Middle section of a slim servo's case; it locates the gear train. 3,000 a year. Millimetres: x from the output axis towards the motor, z up from the underside.

1. Sections above and below: 30 × 10, corners R1.5, centred at x 8.6, 8 apart, 9 wide inside. Upper socket: 5 across, x 20. Four M1.6 screws pass through, 27 × 7 apart.
2. Output: bearing 6 × 2, underside z 3.2. Its 1.6 stop pin, z 6.35, reaches 4.1 and must halt 90° either side of −x, at 0.59 N m.
3. Sensor: 7.96 across, top z 2.5; key 1.47 wide, to x 4.7.
4. Board tab: x 4.4 to 9, y 1.9 to 2.7, top z 2.5.
5. Motor, x 15.3: can 9.97, face z 5.5, nose 3.48.
6. Pins: 1.38 at x 5.85, foot z 4.5; 1.08 at x 11.1, foot z 5.8.
7. Their lowest wheels, on 0.1 shims: 8.4 across from z 7.72; 6.6 across from z 7.1.

Gear centres are this part's business, so the bearing seat, both pin holes and the motor's nose hole are cut from above in one set-up. It is milled from 6061-T6 and anodised.

The motor is as wide as the case. Its 10.06 mm bore opens both broad faces, and 3 mm slots remove the feather edges. The can floats in glue there; only the 3.5 mm nose hole centres it.

The pin holes are 0.01 mm under the pins, for a press. The small pin stands over the motor bore on a 0.3 mm skin, so it is pressed in over an anvil.

A 0.7 mm web parts bearing and sensor, with a 4.6 mm hole that clears the inner ring. Above it, a half-turn room of 4.5 mm radius stops the pin with straight walls, to be tested for dents. Two wells take the lowest wheels.

A spigot and lips, with 0.02 mm play, line up the neighbouring sections.

The part in CadQuery (millimetres):

```python
"""Middle case. x counts from the middle of the case, so the output axis is at x -8.6; z = 0 is the underside, but the levels among the constants count from 20.5 below it."""

import cadquery as cq
from math import acos, cos, radians, sqrt, tan

LENGTH, WIDTH, CORNER = 30, 10, 1.5
LOWER_SEAM = 20.5
UPPER_SEAM = 28.5
MIDDLE_H = UPPER_SEAM - LOWER_SEAM
LEAD_IN, SMALL_LEAD = 0.3, 0.15  # the small one where a wall or seat is short
SLOT_W = 3
SLOT_HEAD = 26
ROOM_W = 9
SPIGOT_D = 5
SPIGOT_X = 11.4
LIP_L, LIP_W, LIP_H, LIP_PLAY = 2, 0.9, 0.8, 0.02  # locating lips of the middle case
UPPER_LIP_X, LOWER_LIP_X = -6.8, -2.6
SCREW_HOLE = 1.7
SCREW_X, SCREW_Y = LENGTH / 2 - CORNER, WIDTH / 2 - CORNER
SCREWS = [(sx * SCREW_X, sy * SCREW_Y) for sx in (-1, 1) for sy in (-1, 1)]


class Teeth:
    """Involute spur teeth; shift and addendum are in modules, and each tooth is thinned by its share of the backlash."""

    def __init__(self, module, count, shift, thinning, addendum=1):
        self.module = module
        self.count = count
        self.shift = shift
        self.thinning = thinning
        self.addendum = addendum

    @property
    def pitch(self):
        return self.module * self.count / 2

    @property
    def tip(self):
        return self.pitch + self.module * (self.addendum + self.shift)


def involute(angle):
    return tan(angle) - angle


def mate(pinion, count, centres):
    """The wheel of so many teeth that meshes with the pinion at that centre distance."""
    press, teeth = radians(PRESSURE_ANGLE), pinion.count + count
    running = acos(pinion.module * teeth / 2 * cos(press) / centres)
    shifts = (involute(running) - involute(press)) * teeth / 2 / tan(press)
    return Teeth(pinion.module, count, round(shifts - pinion.shift, 3), pinion.thinning)


MODULE, PRESSURE_ANGLE = 0.3, 25
PINIONS = [Teeth(MODULE, *row) for row in ((7, 0.55, 0.01, 0.8), (8, 0.55, 0.01, 0.8), (9, 0.6, 0.01, 0.8), (9, 0.55, 0.006, 0.85), (11, 0.5, 0.006, 0.9))]
CENTRES = [4.2, 5.25, 5.25, 5.25, 5.85]
WHEELS = [mate(*mesh) for mesh in zip(PINIONS, (22, 28, 27, 27, 28), CENTRES)]
FACES = [0.5, 0.5, 0.8, 1.6, 2.5]
WHEEL_GAP = 0.12
TIP_ROOM = 0.2
OUTPUT_X = -8.6
PIN_B_X = OUTPUT_X + CENTRES[4]
PIN_A_X = PIN_B_X + CENTRES[1]
MOTOR_X = PIN_A_X + CENTRES[0]
GEAR_X = [PIN_A_X, PIN_B_X]
WHEEL_WELLS = [2 * round(w.tip + TIP_ROOM, 1) for w in WHEELS[:2]]  # the two lowest wheels lie in the middle case
SHIM_T = 0.1
DECK_A = SLOT_HEAD + 1.5  # gear deck over the motor
LEVELS = [DECK_A + SHIM_T + sum(FACES[:k]) + k * WHEEL_GAP for k in range(5)]  # undersides of the wheels
DECK_B = LEVELS[1] - SHIM_T
GEAR_BORES = [1.1, 1.4]  # pin B carries the last mesh, 235 N in all at stall
PIN_PLAY, PRESS = 0.02, 0.01  # the play allows for the bore closing as its wheel is pressed on
PIN_DIAMETERS = [bore - PIN_PLAY for bore in GEAR_BORES]
PIN_FEET = [SLOT_HEAD + 0.3, 25]
PIN_EDGE = 0.1
DECK_LEADS = [PIN_EDGE, LEAD_IN]
MOTOR_BORE = 10.06
NOSE_HOLE = 3.5
LOWER_BEARING = (3, 6, 2)
LOWER_BEARING_Z = 23.7
SHOULDER_Z = LOWER_BEARING_Z + LOWER_BEARING[2]
LOWER_SEAT = LOWER_BEARING[1] - PRESS  # N7: each bearing stays in its case section
WEB_HOLE = 4.6
HUB_TOP = 28
STOP_D = 1.6
STOP_CORNER = 0.55
STOP_Z = (SHOULDER_Z + HUB_TOP) / 2
STOP_FLOOR = STOP_Z - STOP_D / 2 - 0.15
POT_POCKET = 8
POT_TOP = 23
KEYWAY_W = 1.5
KEYWAY_REACH = 5.3
BOARD_Y = 2.7
GROOVE_W, GROOVE_X1 = 1.1, 1.3


def strip(x0, x1, width, radius, y=0):
    """A rounded rectangle from x0 to x1."""
    plan = cq.Sketch().rect(x1 - x0, width).vertices().fillet(radius)
    return plan.moved(cq.Location(cq.Vector((x0 + x1) / 2, y, 0)))


def funnel(x, z, d, lead, way=1):
    """The lead-in of a round mouth that faces up (way 1) or down (-1)."""
    return cq.Solid.makeCone(d / 2 + lead, d / 2 - lead, 2 * lead, cq.Vector(x, 0, z), cq.Vector(0, 0, -way))


def slot_funnel(x0, x1, width, radius, y=0):
    """The lead-in of a slot in the underside of a case section."""
    grown = strip(x0 - LEAD_IN, x1 + LEAD_IN, width + 2 * LEAD_IN, radius + LEAD_IN, y)
    inner = strip(x0, x1, width, radius, y).moved(cq.Location(cq.Vector(0, 0, LEAD_IN)))
    return cq.Workplane("XY").placeSketch(grown, inner).loft(ruled=True)


def motor_funnels(z, way):
    """The lead-in of the motor's bore: one to each end, so that it dies out toward the thin edges of the slots."""
    return [funnel(MOTOR_X + side * LEAD_IN, z, MOTOR_BORE - 2 * LEAD_IN, LEAD_IN, way) for side in (-1, 1)]


BOARD_GROOVE = OUTPUT_X + POT_POCKET / 4, GROOVE_X1, GROOVE_W, GROOVE_W / 2 - 0.02, BOARD_Y - GROOVE_W / 2
KEYWAY = OUTPUT_X + POT_POCKET / 4, OUTPUT_X + KEYWAY_REACH, KEYWAY_W, 0.55


def stop_room():
    """The half turn that the stop pin sweeps; its two straight walls are the stops."""
    floor = cq.Workplane("XY", origin=(OUTPUT_X, 0, z(STOP_FLOOR)))
    height = UPPER_SEAM - STOP_FLOOR
    x = STOP_D / 2
    y = sqrt((ROOM_W / 2) ** 2 - x**2)
    return (
        floor.moveTo(x, -y)
        .lineTo(x, y)
        .threePointArc((-ROOM_W / 2, 0), (x, -y))
        .close()
        .extrude(height)
        .edges("|Z")
        .fillet(STOP_CORNER)
        .copyWorkplane(floor)
        .circle(LOWER_SEAT / 2 + SMALL_LEAD + 0.05)
        .extrude(height)
    )


def lips(x):
    """Two lips that stand just inside the side walls of the next section."""
    return [strip(x - LIP_L / 2, x + LIP_L / 2, LIP_W, 0.4, side * (ROOM_W / 2 - LIP_PLAY - LIP_W / 2)) for side in (-1, 1)]


z = lambda height: height - LOWER_SEAM
underside = cq.Workplane("XY")
top = cq.Workplane("XY", origin=(0, 0, MIDDLE_H))

case = (
    cq.Workplane("XY")
    .box(LENGTH, WIDTH, MIDDLE_H, centered=(True, True, False))
    .edges("|Z")
    .fillet(CORNER)
    .copyWorkplane(top)
    .placeSketch(*lips(UPPER_LIP_X))
    .extrude(LIP_H)
    .copyWorkplane(top)
    .moveTo(SPIGOT_X, 0)
    .circle(SPIGOT_D / 2 - LIP_PLAY)
    .extrude(LIP_H)
    .copyWorkplane(underside)
    .placeSketch(*lips(LOWER_LIP_X))
    .extrude(-LIP_H)
    .faces("<Z or >Z")
    .edges()
    .chamfer(LEAD_IN)
)

case = (
    case.copyWorkplane(underside)
    .moveTo(OUTPUT_X, 0)
    .circle(POT_POCKET / 2)
    .cutBlind(z(POT_TOP))
    .copyWorkplane(underside)
    .placeSketch(strip(*KEYWAY))
    .cutBlind(z(POT_TOP))
    .copyWorkplane(underside)
    .placeSketch(strip(*BOARD_GROOVE))
    .cutBlind(z(POT_TOP))
    .copyWorkplane(underside)
    .moveTo(MOTOR_X, 0)
    .circle(MOTOR_BORE / 2)
    .cutBlind(z(SLOT_HEAD))
    # Cuts back the thin edges where the bore breaks through both broad faces.
    .copyWorkplane(underside)
    .moveTo(MOTOR_X, 0)
    .rect(SLOT_W, 2 * WIDTH)
    .cutBlind(z(SLOT_HEAD))
    .cut(stop_room())
)

pins = [(x, d - PRESS) for x, d in zip(GEAR_X, PIN_DIAMETERS)]
wells = list(zip(GEAR_X, WHEEL_WELLS, (DECK_A, DECK_B)))
pockets = [*wells, (OUTPUT_X, LOWER_SEAT, LOWER_BEARING_Z)]
holes = [(OUTPUT_X, WEB_HOLE, POT_TOP), (MOTOR_X, NOSE_HOLE, SLOT_HEAD), *[(*pin, foot) for pin, foot in zip(pins, PIN_FEET)]]
for x, d, floor in pockets + holes:
    case = case.copyWorkplane(top).moveTo(x, 0).circle(d / 2).cutBlind(floor - UPPER_SEAM)

case = case.copyWorkplane(underside).pushPoints(SCREWS).circle(SCREW_HOLE / 2).cutBlind(MIDDLE_H)

from_above = [funnel(OUTPUT_X, z(STOP_FLOOR), LOWER_SEAT, SMALL_LEAD), *[funnel(x, z(deck), d, lead) for (x, d), deck, lead in zip(pins, (DECK_A, DECK_B), DECK_LEADS)]]
from_below = [
    funnel(OUTPUT_X, 0, POT_POCKET, LEAD_IN, -1),
    slot_funnel(*KEYWAY),
    slot_funnel(*BOARD_GROOVE),
    *motor_funnels(0, -1),
    funnel(MOTOR_X, z(SLOT_HEAD), NOSE_HOLE, SMALL_LEAD, -1),
]
for lead_in in from_above + from_below:
    case = case.cut(lead_in)

result = case
```
